A robot's pedestal has to stand on two deck beams, but its screws fall in the gap between them. Design what goes between. Datum is the robot's axis. The beams are 80 mm wide, with centres 135 mm to either side, and their tops have 8 mm slots for M8 nuts 115 and 155 mm from the axis. The pedestal's foot is 200 mm square and 12.7 mm thick, with holes for M8 on a 150 mm square, reached only from above. The robot tips the pedestal with up to 400 N m in any direction and twists it with 127 N m. Along the beams, 200 mm is free each way; across them, a belt guard passes 178 mm from the axis. Indoors and dry. 24 a year.

The pedestal's screws fall at 75 mm and the beams begin at 95 mm, so this plate bridges a 190 mm gap and has to carry the threads itself. It is 12.7 mm mild steel, 350 x 300 mm, laser-cut, drilled, tapped and painted. The 350 mm reach just to the beams' outer faces and stay 3 mm off the belt guard.

Four 9 mm holes, 310 x 240 mm apart, use the outer slots, because the wider stance lowers the pull. At worst, with the robot leaning over a corner, one screw takes 400 x √((1 / 0.62)² + (1 / 0.48)²) = 1,050 N. Their heads also stay clear of the pedestal's foot.

Held at those screws, the plate bends with 400 / 0.31 x 0.08 = 103 N m, which is 13 MPa over its 300 mm width. Four M8 threads on the 150 mm square take the pedestal from above.

The part in OpenSCAD (millimetres):

```openscad
// Subplate.

$fn = 96;
eps = 0.01;

CLEAR = 9;  // M8, ISO 273 medium

HEAVY = 12.7;
CELL = 40;  // grid of the profile
BELT_X = -335;
BED_WIDE = 288;
FOOT_REACH = 61;
ARM_X = 25;
INNER_BEAM = BELT_X + BED_WIDE / 2 + FOOT_REACH + CELL / 2;
SUBPLATE = [350, 300];
SUBPLATE_HOLES = [2 * (ARM_X - INNER_BEAM) + CELL, 240];
BASE_BOLTS = 150;

// Places at the corners of a rectangle.
module corners(dx, dy) {
    for (i = [-1, 1], j = [-1, 1])
        translate([i * dx / 2, j * dy / 2, 0])
            children();
}

module bore(d, z0, z1) {
    translate([0, 0, z0 - eps])
        cylinder(h = z1 - z0 + 2 * eps, d = d);
}

// A centred block, its upright edges rounded by r.
module slab(size, z0, z1, r) {
    translate([0, 0, z0])
        linear_extrude(z1 - z0)
            offset(r = r)
                square([size.x - 2 * r, size.y - 2 * r], center = true);
}

difference() {
    slab(SUBPLATE, 0, HEAVY, 6);
    corners(SUBPLATE_HOLES.x, SUBPLATE_HOLES.y) bore(CLEAR, 0, HEAVY);
    corners(BASE_BOLTS, BASE_BOLTS) bore(8, 0, HEAVY);
}
```
